- Carries a fingertip's push from the belly of a small drone up to a switch under its main board.
- Heights from the floor. The switch's knob ends at 20.7 mm, facing down, and needs 1.5 N and 0.15 mm of travel.
- Guide: an upright tube in the chassis, bore 2.6 mm at the bottom (height 5.6) and 2.8 mm at its top end (17.6). Below the tube is a dish 5 mm across; the belly around it is at about 1.4 mm.
- It is dropped in from above before the body closes, must not fall out below, and must not rest on the switch.
- Must not be pressed by handling or by standing on the floor.
- 50,000 a year.

A plain round pin does this, moulded in ABS and 18.65 mm long. It needs no turning to the right angle when it is dropped in.

A collar of 3.6 mm rests on the tube's top end and keeps the pin from falling through. The mould parts at the collar, and the pin tapers away from it both ways: from 2.5 to 2.2 mm below, and from 2.0 to 1.8 mm above. In the tube that leaves 0.3 to 0.4 mm on the diameter, so it drops back by its own weight.

The lower tip is rounded and ends 1.2 mm above the floor, so standing on a table doesn't press it. The upper end stops 0.85 mm short of the switch's knob. With the switch's own 0.15 mm, a press is 1.0 mm long, and a light brush across the belly does nothing.

The part in build123d (millimetres):

```python
"""Pairing button."""

from build123d import *

PAIR_D = 2.4
PAIR_TIP = 1.2
PAIR_TUBE_TOP, PAIR_COLLAR_D, PAIR_LIFT = 17.6, 3.6, 0.85
MAIN_Z = 22.3
SWITCH_H = 1.2
SWITCH_KNOB = 0.4

top = MAIN_Z - SWITCH_H - SWITCH_KNOB - PAIR_LIFT
with BuildPart() as button:
    with BuildSketch(Plane.XZ) as half:
        Polygon((0, PAIR_TIP), (PAIR_D / 2 - 0.12, PAIR_TIP), (PAIR_D / 2 + 0.05, PAIR_TUBE_TOP), (PAIR_COLLAR_D / 2, PAIR_TUBE_TOP),
                (PAIR_COLLAR_D / 2, PAIR_TUBE_TOP + 1), (PAIR_D / 2 - 0.2, PAIR_TUBE_TOP + 1), (PAIR_D / 2 - 0.3, top), (0, top), align=None)
        fillet(half.vertices().group_by(Axis.Y)[0].sort_by(Axis.X)[-1], 0.5)
    revolve(axis=Axis.Z)

result = button.part
```
